- Closes the battery opening in the deck of a small outdoor tracked robot; 500 a year.
- Datum: centre of the opening, x across, y along. The opening is 144.2 x 288.2 mm, its corners cut by 9 mm and rounded. The deck is 6 mm thick, and the door must lie flush.
- Pivot line: x = -72, 4.2 mm above the deck. Hinge feet take M4 screws at x = -64, y = ±96 and ±112. It swings 138 degrees.
- On the free side, rests under the deck reach in to x = 69, and turning bars above it to x = 67.5, both at y = ±103.5.
- A grip, cut from 6 ± 0.25 mm sheet, stands at x = 59 on two tabs 7.6 mm wide at y = ±11.
- Accessory pattern at the centre: 14 mm hole, 4 mm holes on 16 and 32 mm squares.
- Rain may pass the seam; it drains below.

The door has to be flush in a 6 mm deck, so it is 6 mm ABS sheet, routed, with every feature cut straight through.

The gap is set by the swing. The free edge's lower corner lies 143.4 mm across and 10.2 mm below the pivot. It swings on a radius of √(143.4² + 10.2²) = 143.8 mm, and as it leaves the deck's upper face it stands √(143.8² - 4.2²) = 143.7 mm out, 0.3 mm further than at rest. I therefore make the door 142.8 x 286.8 mm, which leaves 0.7 mm all round and 0.4 mm at the tightest moment. There is no seal, since rain may pass.

The free edge then lies at x = 71.4. It rests on 2.4 mm of each support and is held by 3.9 mm under each bar.

The grip's holes are 7.8 x 6.7 mm, so that its sheet enters even at 6.25 mm. Their corners are drilled out, because a round cutter would leave them too tight for a square tab. Screw holes are 4.1 mm.

CAD program (CadQuery, mm):

```python
"""Door."""

import cadquery as cq

PLATE = 6
PLAY = 0.1  # a side, between two routed edges
SHEET_TOLERANCE = 0.25  # of the thickness, as the sheet is bought; it is not faced
SHEET_PLAY = SHEET_TOLERANCE + PLAY
RELIEF_D, RELIEF_IN = 2, 0.7  # drilled in the corners of square holes
TAB_W = 7.6
TAB_HOLE = (TAB_W + 2 * PLAY, PLATE + 2 * SHEET_PLAY)
PORT_D, PORT_HOLE, SMALL_SQUARE, LARGE_SQUARE = 14, 4.1, 16, 32
DOOR_X, DOOR_Y, DOOR_CHAMFER = 72, 144, 9
DOOR_FILLET = 6
DOOR_GAP = 0.7  # the door's lower edge swings 0.3 outward as it rises
HINGE_Y = 104
HINGE_PITCH = 8
HINGE_REACH = 8
HANDLE_X = 59
HANDLE_TAB_Y = 11
SIGNS = (-1, 1)


def corners(length, width, x=0, y=0):
    """The corners of a rectangle centred on x, y."""
    return [(x + i * length / 2, y + j * width / 2) for i in SIGNS for j in SIGNS]


HANDLE_TABS = [(HANDLE_X, s * HANDLE_TAB_Y) for s in SIGNS]
DOOR_HINGE_HOLES = [(-DOOR_X + HINGE_REACH, s * HINGE_Y + t * HINGE_PITCH) for s in SIGNS for t in SIGNS]
PORT_HOLES = [p for side in (SMALL_SQUARE, LARGE_SQUARE) for p in corners(side, side)]

# The handle's tabs stand lengthwise along y
tab_width, tab_length = TAB_HOLE[1], TAB_HOLE[0]
reliefs = [
    p
    for x, y in HANDLE_TABS
    for p in corners(tab_width - 2 * RELIEF_IN, tab_length - 2 * RELIEF_IN, x, y)
]

grow = PLAY - DOOR_GAP
door = (
    cq.Workplane("XY")
    .polyline(
        [
            (DOOR_X, -DOOR_Y + DOOR_CHAMFER),
            (DOOR_X, DOOR_Y - DOOR_CHAMFER),
            (DOOR_X - DOOR_CHAMFER, DOOR_Y),
            (-DOOR_X + DOOR_CHAMFER, DOOR_Y),
            (-DOOR_X, DOOR_Y - DOOR_CHAMFER),
            (-DOOR_X, -DOOR_Y + DOOR_CHAMFER),
            (-DOOR_X + DOOR_CHAMFER, -DOOR_Y),
            (DOOR_X - DOOR_CHAMFER, -DOOR_Y),
        ]
    )
    .close()
    .offset2D(grow)
    .extrude(PLATE)
    .edges("|Z")
    .fillet(DOOR_FILLET + grow)
)

door = (
    door.cut(cq.Workplane("XY").circle(PORT_D / 2).extrude(PLATE))
    .cut(cq.Workplane("XY").pushPoints(PORT_HOLES + DOOR_HINGE_HOLES).circle(PORT_HOLE / 2).extrude(PLATE))
    .cut(cq.Workplane("XY").pushPoints(HANDLE_TABS).rect(tab_width, tab_length).extrude(PLATE))
    .cut(cq.Workplane("XY").pushPoints(reliefs).circle(RELIEF_D / 2).extrude(PLATE))
)

result = door
```
